A slurry pump hangs from two lifting eyes when a crew changes it. The eyes screw into the collar at the top of its bearing housing, left and right. Under each eye we want a brace from that collar down to the housing's flange.

The housing is a round steel column, 90 mm in diameter. Heights are from the flange's upper face:

- Flange: 124 mm across, with six M6 cap screws on a 112 mm circle. The nearest stand 30 degrees to either side of the brace.
- Collar: 104 mm across, its underside at 106 mm.
- A ball bearing's seat lies inside the column, from 48 to 64 mm up.

The pump weighs about 50 kg, so one eye may see 500 N if the sling hangs unevenly. The brace is wet and gets knocked. 120 a year.

The load is small, so the shape follows the housing. The rib is 6.35 mm S235, laser-cut, welded on and painted with the column.

It fills the 7 mm step between column and collar, so nothing stands proud to catch a sling. With 500 N straight along a section of 7 × 6.35 mm it carries 11 MPa. The eye pulls 14 mm outside the collar, 66 mm from the column's axis. The column takes that bending of 33 N m, at under 1 MPa on 90 mm with a 62 mm bore. At the bottom it widens to 15 mm over a height of 24 mm, with a 30 mm radius. This gives a longer weld on the flange, and still ends 2 mm inside the flange's rim. The nearest screw heads stay about 20 mm away, so a key fits.

The rib is 105.5 mm high, half a millimetre less than the space, and so drops in without fitting.

It is held by short stitches, kept away from the bearing's seat, since a full weld would pull the bore out of round. Water would creep in between the stitches and through the gap at the top, and rust the steel behind the rib. So these seams are filled with a paintable sealant before painting.

CAD program (CadQuery, mm):

```python
"""Housing rib. x runs outward from the column's axis and y up along it; the flange's upper face is at y = 177."""

import cadquery as cq

T6 = 6.35
COLUMN_D = 90
COLUMN_Z = (177, 283)
COLLAR_D = 104


def make_housing_rib():
    root, edge, (low, high) = COLUMN_D / 2, COLLAR_D / 2, COLUMN_Z
    return (
        cq.Workplane("XY")
        .polyline([(root, low), (edge + 8, low), (edge, low + 24), (edge, high - 0.5), (root, high - 0.5)])
        .close()
        .extrude(T6 / 2, both=True)
        .edges(cq.selectors.NearestToPointSelector((edge, low + 24, 0)))
        .fillet(30)
    )


result = make_housing_rib()
```
